A lander's soil scoop turns on the end of a long arm. A cover over it must carry a camera and a soil thermometer, and turn with it. One a year.

Datum: midway between two M3 threads, 24 mm apart, on the rear face of the scoop's bracket. The bracket is 12 mm high over the scoop's crown and 28 mm deep, and comes in from one side, where it reaches down beside the scoop to 18 mm below the datum.

- Scoop: Ø64, its top 6 mm below the datum, its back 10 mm behind it. The front stays open for digging.
- Camera: 30 x 30 mm, 53 mm long with its Ø16 lens, 25 g. It looks forward, 34 mm above the datum, and has two M3 threads in its back, 20 mm apart.
- Thermometer: Ø12 x 55, 50 mm below the datum; it enters through the scoop's back.
- The camera's lead, Ø2.8, leaves at the side toward the arm.
- It sits 1.3 m from the shoulder, so every gram counts.

A curved shell with an inner wall, a lead spout and a probe sleeve would need several moulds or a glued assembly. Printed in PA12 powder it is one piece, without supports, and light.

Walls are 2 mm, the rear one mostly 2.2 to 2.8 mm. A 3 mm bulkhead across the inside lies against the bracket's rear face. It takes both pairs of M3 screws, so the camera's weight goes through it into the bracket and not into the thin skin. Ø7 passages in the rear wall let screws and key through.

The hood's lower edge ends 5 mm below the datum, 1 mm above the scoop. Behind the scoop the shell runs on downward, 1.5 mm clear of its back, to hold the thermometer in a Ø12.3 sleeve. It is glued in there, since it has 0.3 mm of play. The lens looks out through a Ø18 hole from just behind the front wall, which guards it from the side. Soil thrown from ahead can still reach the lens, since the hole is wider than the lens. A Ø11 spout, 20 mm long, leads the cable straight out. The lead bends over the end of its Ø5 bore as the scoop turns, and a square edge there would chafe it, so the edge is rounded to a radius of 2 mm. The rounding alone doesn't cure the bend: a lead that moves wants a radius of about ten times its diameter, 28 mm, and the spout's wall is only 3 mm thick. So the lead must also hang in a slack loop between spout and arm, long enough that no turn of the scoop draws it tight over the edge.

The part in CadQuery (millimetres):

```python
"""Wrist cowl. Lies over the scoop and runs down behind it. A bulkhead carries the camera and is screwed to the wrist bracket.

x points away from the arm, y to the rear and z up. The datum, midway between the bracket's two threads, lies at (50, 14, 0).
"""

import cadquery as cq

CLEAR = {2: 2.4, 2.5: 2.9, 3: 3.4, 4: 4.5, 5: 5.5, 6: 6.6, 8: 9}
SCOOP_X = 50
SCOOP_BACK = 24
BRACKET_W = 28
BRACKET_HALF = 6
BRACKET_SCREWS = (-12, 12)
COWL = ((-70, 34, 52), (-64, 46, 59), (-45, 56, 63), (-20, 58, 61), (-4, 60, 59), (14, 60, 53), (36, 59, 40), (56, 58, 24), (64, 52, 15))  # height, width and back of its sections
COWL_FRONT, COWL_HEM, COWL_R, COWL_WALL, COWL_CAMERA_Z = -42, -5, 12, 2, 34
BULKHEAD = (BRACKET_W / 2, BRACKET_W / 2 + 3)
BOOT_AT, BOOT_D, BOOT_L, BOOT_BORE, BOOT_ROUND = (-12, 54), 11, 20, 5, 2
PROBE_D = 12
PROBE_Z = -50
LENS_D = 16
CAMERA_SCREWS = (-10, 10)


def block(x, y, z):
    return cq.Workplane(origin=(x[0], y[0], z[0])).box(x[1] - x[0], y[1] - y[0], z[1] - z[0], centered=False)


COWL_SCREWS = [(SCOOP_X + x, 0) for x in BRACKET_SCREWS]
COWL_CAMERA_SCREWS = [(SCOOP_X + x, COWL_CAMERA_Z) for x in CAMERA_SCREWS]
BOOT_TIP = (SCOOP_X - COWL[-2][1] / 2 - BOOT_L, *BOOT_AT)


def cowl_sections(wall):
    """Level sections of the wrist cowl, so far inside its skin."""
    for k, (z, width, rear) in enumerate(COWL):
        front, rear = COWL_FRONT + wall, rear - 1.4 * wall
        level = z + wall * ((k == 0) - (k == len(COWL) - 1))
        outline = (
            cq.Workplane(origin=(SCOOP_X, (front + rear) / 2, level))
            .rect(width - 2 * wall, rear - front)
            .val()
        )
        yield outline.fillet2D(COWL_R - wall, outline.Vertices())


def cowl(wall):
    return cq.Workplane(obj=cq.Solid.makeLoft(list(cowl_sections(wall))))


wide, screws = (0, 2 * SCOOP_X), COWL_SCREWS + COWL_CAMERA_SCREWS
probe = cq.Workplane("XZ", origin=(SCOOP_X, 0, PROBE_Z))
boot = cq.Workplane("YZ", origin=BOOT_TIP)
bulkhead = cq.Workplane("XZ", origin=(0, BULKHEAD[1], 0))

room = (
    cowl(COWL_WALL)
    .cut(block(wide, BULKHEAD, (-100, 100)))
    .cut(probe.circle(PROBE_D / 2 + COWL_WALL).extrude(-100, combine=False))
)

part = (
    cowl(0)
    .union(boot.circle(BOOT_D / 2).extrude(BOOT_L + 3, combine=False))
    .cut(room)
    .cut(block(wide, (-100, SCOOP_BACK + 1.5), (-100, COWL_HEM)))
    .cut(block((0, SCOOP_X), (-BRACKET_W / 2 - 0.5, BRACKET_W / 2), (COWL_HEM, BRACKET_HALF + 0.5)))
    .cut(
        cq.Workplane("XZ", origin=(SCOOP_X, COWL_FRONT - 1, COWL_CAMERA_Z))
        .circle((LENS_D + 2) / 2)
        .extrude(-(COWL_WALL + 2))
    )
    .cut(probe.circle((PROBE_D + 0.3) / 2).extrude(-100, combine=False))
    .cut(boot.circle(BOOT_BORE / 2).extrude(BOOT_L + 6, combine=False))
)
part = part.faces("<X").edges(cq.selectors.RadiusNthSelector(0)).fillet(BOOT_ROUND)  # the bore's mouth, over which the lead bends
part = (
    part
    .cut(bulkhead.pushPoints(screws).circle(CLEAR[3] / 2).extrude(BULKHEAD[1] - BRACKET_W / 2, combine=False))
    .cut(bulkhead.pushPoints(screws).circle(7 / 2).extrude(-60, combine=False))  # for the screws and their key
)

result = part
```
